- Gives each corner of a sheet-steel cabinet frame a strong M12 point: for a lifting eye at the top, for a skid bolt at the bottom.
- It sits in the post's notch, two walls at right angles with a 1.5 mm radius between them. The M12 axis is 15 mm from each wall.
- The post ends 41.5 mm short of the plane on which roof or skid is bolted down.
- Room: the panels' folded edges begin 30.7 mm from the notch's walls.
- The eye's shank enters 19.3 mm, the skid's bolt 21.4 mm.
- Lifting: the cabinet may weigh 230 kg. If two diagonal eyes take it all, each pulls up with 230 × 9.81 / 2 = 1.13 kN.
- Needed: 1600 a year.

The frame's sheet is too thin to hold an M12 thread, so the thread goes into a solid block that is welded to the post. It is sawn from 30 mm square S235 bar and tapped at one end, which leaves little to machine and welds readily.

- **Section:** 30 mm square puts the thread in the middle, 15 mm from both walls, and stays 0.7 mm clear of the panels' folded edges. The bar's 2 mm corner radius clears the 1.5 mm radius in the notch, so both faces lie flat.
- **Length:** 60 mm bridges the 41.5 mm beyond the post's end and leaves 18.5 mm beside the post for welding.
- **Thread:** 26 mm of full thread takes the longer screw, 21.4 mm, with 4.6 mm to spare. The lift puts about 1130 / 76 = 15 MPa on the core of the eye's shank.

The same block serves top and bottom, turned over.

CAD program (FreeCAD, mm):

```python
"""Corner block."""

from math import radians, tan

import FreeCAD as App
import Part
from FreeCAD import Vector

BLOCK, BLOCK_R, BLOCK_L, BLOCK_THREAD = 30, 2, 60, 26
PITCH = {3: 0.5, 4: 0.7, 5: 0.8, 6: 1, 8: 1.25, 12: 1.75, 22: 1.5}
TAP_DRILL = {3: 2.5, 4: 3.3, 5: 4.2, 6: 5, 8: 6.8, 12: 10.2}


def blind_thread(piece, d, length, z=0, way=-1):
    """Cuts a tapped hole from the face at z into the piece; the drill goes three pitches deeper."""
    core, deep = TAP_DRILL[d] / 2, length + 3 * PITCH[d]
    face, axis = Vector(0, 0, z), Vector(0, 0, way)
    thread = Part.makeCylinder(d / 2, length, face, axis)
    drill = Part.makeCylinder(core, deep, face, axis)
    tip = Part.makeCone(core, 0, core * tan(radians(31)), face + axis * deep, axis)
    return piece.cut(thread).cut(drill).cut(tip)


piece = Part.makeBox(BLOCK, BLOCK, BLOCK_L, Vector(-BLOCK / 2, -BLOCK / 2, -BLOCK_L))
corners = [e for e in piece.Edges if e.BoundBox.ZLength > BLOCK_L / 2]
piece = piece.makeFillet(BLOCK_R, corners)
piece = blind_thread(piece, 12, BLOCK_THREAD)

result = piece.removeSplitter()
Part.show(result)
```
